Datum: rear axle at the vehicle's middle; (x aft, z up), y outward, mm.
- Closes the right gear train of a tracked toy's swinging rear unit and carries the motor and the wheel's outer bearing.
- Housing: rim at y 14, its outer edge stepped back to y 12.5; its outline lies 5 outside (-35, 30), (-35, 7), (-52, -3.5), (-58.8, -17), (7, -17), (17, -7), (17, 13.5), (5.4, 30). 2.6 mm screws at (-35, 30), (-58.8, -17), (-18, -17), (5.4, 30).
- Axle: 6 x 10 x 6 bush, outer face y 92; its twin sits in the housing, y 8 to 14; gear's teeth y 17.5 to 23.5, its thrust shim ends at y 28.
- Layshaft: 3 mm pin at (-12.7, 18.9), ending at y 33.2; shim ends at y 30.2.
- Motor: 27.7 can, seat y 35, at (-26.3, 12.5); 10 mm boss, two M2.5 on radius 8.
- Hinge: 4 mm pin at (-52, -3.5); the body's fin starts at y 36.
- Shock: screw at (17, 13.5), seat y 44.7.
- Wheel load: 200 N upward at y 107.
- Grease inside, grit outside; motor can up to 75 °C.
- 100,000 a year.

The wheel sits far outboard of the gears, so the cover grows a long tube to hold the outer bush close to it. The inner bush is near y 11, so 200 N at y 107 puts about 246 N on the outer one. At the tube's root that is 246 x 54 = 13,300 N mm, or 43 MPa in a bare 15.2 mm tube, close to where ABS yields.

Four gussets therefore spread the root to a radius of 19.5 mm and taper out along the tube, with ribs inside the cover behind them. They are set at angles that miss the motor; one pointing at it would hit the can, which comes within 15.3 mm of the axle.

Moulding it in one piece puts the motor seat and layshaft hole in one tool, which sets the motor's distance from the layshaft. The axle's gear runs near y 20, close to the inner bush, so the housing mostly sets the axle's place there. The motor screws on from inside, so its seat is a plain 2 mm wall. A stepped lip round the seam keeps grit out. Crush ribs grip the bush.

The part in CadQuery (millimetres):

```python
"""Right gear cover.

The origin is the brief's datum. x is aft and y is up, the brief's z; the brief's y runs to -z, and so does the tube.
"""

import math
import cadquery as cq


def tan(angle):
    return math.tan(math.radians(angle))


def polar(start, length, angle):
    return start[0] + length * math.cos(math.radians(angle)), start[1] + length * math.sin(math.radians(angle))


WALL = 2
DRAFT = 1
FINE_DRAFT = 0.6  # ribs, fins and long cores
LEAD_IN, SEAT_GRIP = 0.4, 2.9
BOSS_D, PILOT_D, CLEAR_D, WELL_D = 6, 2.05, 2.9, 5.8  # for 2.6 tapping screws
PILOT_DEPTH = 7
CRUSH_RIBS, CRUSH_RIB_D, CRUSH, SEAT_PLAY = 6, 1, 0.15, 0.1  # ribs in a bush's seat, which the bush flattens
PIVOT_HOLE = 4.2  # runs on a 4 mm pin or shoulder
AXLE = (0, 42.5)  # its height is from the ground, as are those of FLOOR_Z, stern_x and HINGE
BUSH = (6, 10, 6)  # bore, outside diameter, length
FLOOR_Z = 20
STERN_X, STERN_RAKE = -66, 19
HINGE = (-52, 39)


def stern_x(z):
    return STERN_X + (z - FLOOR_Z) * tan(STERN_RAKE)


FAST_MODULE = 0.5
PINION_TEETH = 10
WHEEL_TEETH = 50
SLOW_MODULE = 0.7
LAY_TEETH = 13
OUTPUT_TEETH = 52
LAY_ANGLE, MOTOR_ANGLE = 124, 205
LAY = polar((0, 0), SLOW_MODULE * (LAY_TEETH + OUTPUT_TEETH) / 2, LAY_ANGLE)
MOTOR = polar(LAY, FAST_MODULE * (PINION_TEETH + WHEEL_TEETH) / 2, MOTOR_ANGLE)
DOUBLE_Y = 16.9
LAY_W = 7.6
WHEEL_W = 5
OUTPUT_HUB = (16.2, 27.3)
LAYSHAFT_D, LAYSHAFT_L, LAYSHAFT_Y, LAYSHAFT_PLAY = 3, 24, 9.2, 0.6
END_PLAY, GEAR_PLAY, SHIM_T = 0.1, 0.2, 0.5
HOUSING_R, SEAM_Y, COVER_Y, LIP_H, LIP_T = 5, 14, 35, 1.5, 0.9
HOUSING_TOP, HOUSING_BOTTOM, HOUSING_FRONT, HOUSING_REAR, HOUSING_WAIST, HOUSING_CHINE = 30, -17, -35, 17, 7, 7
KNUCKLE = (HINGE[0] - AXLE[0], HINGE[1] - AXLE[1])
HEEL = (stern_x(AXLE[1] + HOUSING_BOTTOM) + HOUSING_R / math.cos(math.radians(STERN_RAKE)), HOUSING_BOTTOM)  # the housing's rounded corner here meets the raked rear wall of the vehicle's body
SHOCK_FOOT, TAIL_SLOPE = (HOUSING_REAR, 13.5), 55
TAIL_TOP = (HOUSING_REAR - (HOUSING_TOP - SHOCK_FOOT[1]) / tan(TAIL_SLOPE), HOUSING_TOP)
HOUSING_CORNERS = [(HOUSING_FRONT, HOUSING_TOP), (HOUSING_FRONT, HOUSING_WAIST), KNUCKLE, HEEL, (HOUSING_CHINE, HOUSING_BOTTOM), (HOUSING_REAR, -HOUSING_CHINE), SHOCK_FOOT, TAIL_TOP]
COVER_SCREWS = [(HOUSING_FRONT, HOUSING_TOP), HEEL, (-18, HOUSING_BOTTOM), TAIL_TOP]
CORNER_BOSS_D, BUSH_BOSS_D, KNUCKLE_Y = 7.4, 14, (27, 35.8)
TUBE_D, TUBE_Y = 15.2, 92
TUBE_BORE = 8.6
TOP_RIB_X, TOP_RIB_W, TOP_RIB_H = (-14, 1), 2.4, 1.4
GUSSET_ANGLES, GUSSET_R, GUSSET_Y = (0, 80, 223, 270), 19.5, 72
COVER_RIB_R, COVER_RIB_T, COVER_RIB_Y = (6.3, 30), 1.8, 24.5  # inside, from the gussets to the walls
MOTOR_BOSS_D = 10
MOTOR_SCREW_D = 2.5
MOTOR_SCREW_R = 8
MOTOR_TURN = MOTOR_ANGLE - 90  # its screws and terminals lie across the line to the layshaft
SHOCK_Y = 46.5
SHOULDER_L = 3.6


def peg(d, root, tip, draft=DRAFT):
    """A round boss or core along z, d across at its root and drafted toward its tip."""
    ends = (d / 2, d / 2 - abs(tip - root) * tan(draft))
    base = cq.Vector(0, 0, min(root, tip))
    if draft:
        solid = cq.Solid.makeCone(*(ends if tip > root else ends[::-1]), abs(tip - root), base)
    else:
        solid = cq.Solid.makeCylinder(d / 2, abs(tip - root), base)
    return cq.Workplane(obj=solid)


def bore(d, mouth, floor, lead_in=LEAD_IN):
    """A straight hole along z with a lead-in at its mouth."""
    return peg(d, mouth, floor, 0).union(
        peg(d + 2 * lead_in, mouth, mouth + math.copysign(lead_in, floor - mouth), 45)
    )


def seat(d, mouth, floor):
    """A hole that is straight where it grips, next to its floor, and drafted from there to its mouth."""
    grip = floor + math.copysign(SEAT_GRIP, mouth - floor)
    return bore(d, mouth, floor).union(peg(d, grip, mouth, -DRAFT))


def bush_seat(d, mouth, floor):
    """The seat of a bush d across: a clear hole with crush ribs, each pointed toward the mouth."""
    way = math.copysign(1, mouth - floor)
    hole = seat(d + SEAT_PLAY, mouth, floor)
    rib = (
        peg(CRUSH_RIB_D, floor, mouth - way * 1.2, 0)
        .union(peg(CRUSH_RIB_D, mouth - way * 1.2, mouth - way * LEAD_IN, 25))
        .translate(((d - CRUSH + CRUSH_RIB_D) / 2, 0, 0))
    )
    for i in range(CRUSH_RIBS):
        hole = hole.cut(rib.rotate((0, 0, 0), (0, 0, 1), i * 360 / CRUSH_RIBS))
    return hole


def drafted(outline, root, tip, draft):
    """A plan drawn out from the height root to the height tip, narrowing by the draft."""
    prism = outline.extrude(abs(tip - root), taper=draft)
    if tip < root:
        prism = prism.mirror("XY")
    return prism.translate((0, 0, root))


def pad(xs, ys, root, tip, draft=DRAFT):
    """A block between two x and two y at its root, drafted toward its tip along z."""
    outline = (
        cq.Workplane("XY")
        .center(sum(xs) / 2, sum(ys) / 2)
        .rect(abs(xs[1] - xs[0]), abs(ys[1] - ys[0]))
    )
    return drafted(outline, root, tip, draft)


def span(middle, width):
    return middle - width / 2, middle + width / 2


def housing_wall(inset, root, tip, draft=DRAFT):
    """The rear housing's outline, inset at its root, drafted toward its tip along z."""
    outline = cq.Workplane("XY").polyline(HOUSING_CORNERS).close().offset2D(HOUSING_R - inset)
    return drafted(outline, root, tip, draft)


def top_rib(x, root, tip):
    """One of the ribs across the top of the rear housing."""
    top = HOUSING_TOP + HOUSING_R - root * tan(DRAFT)
    return pad(span(x, TOP_RIB_W - 2 * root * tan(FINE_DRAFT)), (top - 1.4, top + TOP_RIB_H), root, tip, draft=FINE_DRAFT)


def make_left_gear_cover():
    """The left cover, which the right one mirrors; here z runs outward, as the brief's y."""
    inside, seam_inset = COVER_Y - WALL, (SEAM_Y - LIP_H) * tan(DRAFT)
    lay_face, thrust_face = DOUBLE_Y + LAY_W + WHEEL_W + GEAR_PLAY + SHIM_T, OUTPUT_HUB[1] + GEAR_PLAY + SHIM_T
    gusset = (
        cq.Workplane("XY", origin=(0, 0, COVER_Y))
        .moveTo(GUSSET_R / 2, 0)
        .rect(GUSSET_R, WALL)
        .workplane(offset=GUSSET_Y - COVER_Y)
        .moveTo(TUBE_D / 4 - 0.3, 0)
        .rect(TUBE_D / 2 - 0.6, WALL - 2 * (GUSSET_Y - COVER_Y) * tan(FINE_DRAFT))
        .loft()
    )

    room = housing_wall(seam_inset + WALL, SEAM_Y, inside)
    for point in COVER_SCREWS:
        room = room.cut(peg(WELL_D + 2.8, SEAM_Y, inside, -DRAFT / 2 - 0.1).translate((*point, 0)))
    for point in (KNUCKLE, SHOCK_FOOT):
        room = room.cut(peg(CORNER_BOSS_D, inside, KNUCKLE_Y[0] + 3).translate((*point, 0)))
    room = room.cut(peg(BUSH_BOSS_D - 1, inside, thrust_face))
    rib = pad(COVER_RIB_R, span(0, COVER_RIB_T), inside, COVER_RIB_Y, draft=FINE_DRAFT)
    for angle in GUSSET_ANGLES:
        room = room.cut(rib.rotate((0, 0, 0), (0, 0, 1), angle))
    room = room.cut(peg(BOSS_D, inside, lay_face).translate((*LAY, 0)))

    cover = housing_wall(seam_inset, SEAM_Y - LIP_H + END_PLAY, COVER_Y).faces(">Z").edges().fillet(0.6)
    for x in TOP_RIB_X:
        cover = cover.union(top_rib(x, SEAM_Y - LIP_H + END_PLAY, COVER_Y - 1))
    cover = (
        cover.cut(housing_wall(seam_inset + LIP_T, SEAM_Y - LIP_H, SEAM_Y))
        .cut(room)
        .union(peg(TUBE_D, COVER_Y, TUBE_Y, FINE_DRAFT))
        .edges("%CIRCLE")
        .filter(lambda edge: abs(edge.radius() - TUBE_D / 2) < 0.01)
        .fillet(WALL / 2)
    )
    for angle in GUSSET_ANGLES:
        cover = cover.union(gusset.rotate((0, 0, 0), (0, 0, 1), angle))
    cover = cover.cut(peg(TUBE_BORE, thrust_face, TUBE_Y - BUSH[2], FINE_DRAFT))
    cover = cover.cut(bush_seat(BUSH[1], TUBE_Y, TUBE_Y - BUSH[2]))

    for point in COVER_SCREWS:
        cover = cover.cut(peg(WELL_D, COVER_Y, SEAM_Y + WALL, FINE_DRAFT).translate((*point, 0)))
        cover = cover.cut(peg(CLEAR_D, SEAM_Y, SEAM_Y + WALL, 0).translate((*point, 0)))

    cover = cover.union(peg(CORNER_BOSS_D, COVER_Y, KNUCKLE_Y[1]).translate((*KNUCKLE, 0)))
    cover = cover.cut(bore(PIVOT_HOLE, KNUCKLE_Y[1], KNUCKLE_Y[0]).translate((*KNUCKLE, 0)))

    shoulder = SHOCK_Y - SHOULDER_L / 2
    cover = cover.union(peg(CORNER_BOSS_D, COVER_Y, shoulder).translate((*SHOCK_FOOT, 0)))
    cover = cover.cut(bore(PILOT_D, shoulder, shoulder - PILOT_DEPTH, 0.2).translate((*SHOCK_FOOT, 0)))
    cover = cover.cut(peg(PILOT_D, shoulder - PILOT_DEPTH, inside - 1).translate((*SHOCK_FOOT, 0)))

    cover = cover.cut(bore(LAYSHAFT_D + 0.05, lay_face, LAYSHAFT_Y + LAYSHAFT_L + LAYSHAFT_PLAY).translate((*LAY, 0)))

    cover = cover.cut(bore(MOTOR_BOSS_D + 0.1, COVER_Y, inside).translate((*MOTOR, 0)))
    for angle in (MOTOR_TURN, MOTOR_TURN + 180):
        screw = polar(MOTOR, MOTOR_SCREW_R, angle)
        cover = cover.cut(peg(MOTOR_SCREW_D + 0.3, COVER_Y, inside, 0).translate((*screw, 0)))
    return cover


def make_right_gear_cover():
    return make_left_gear_cover().mirror("XY")


result = make_right_gear_cover()
```
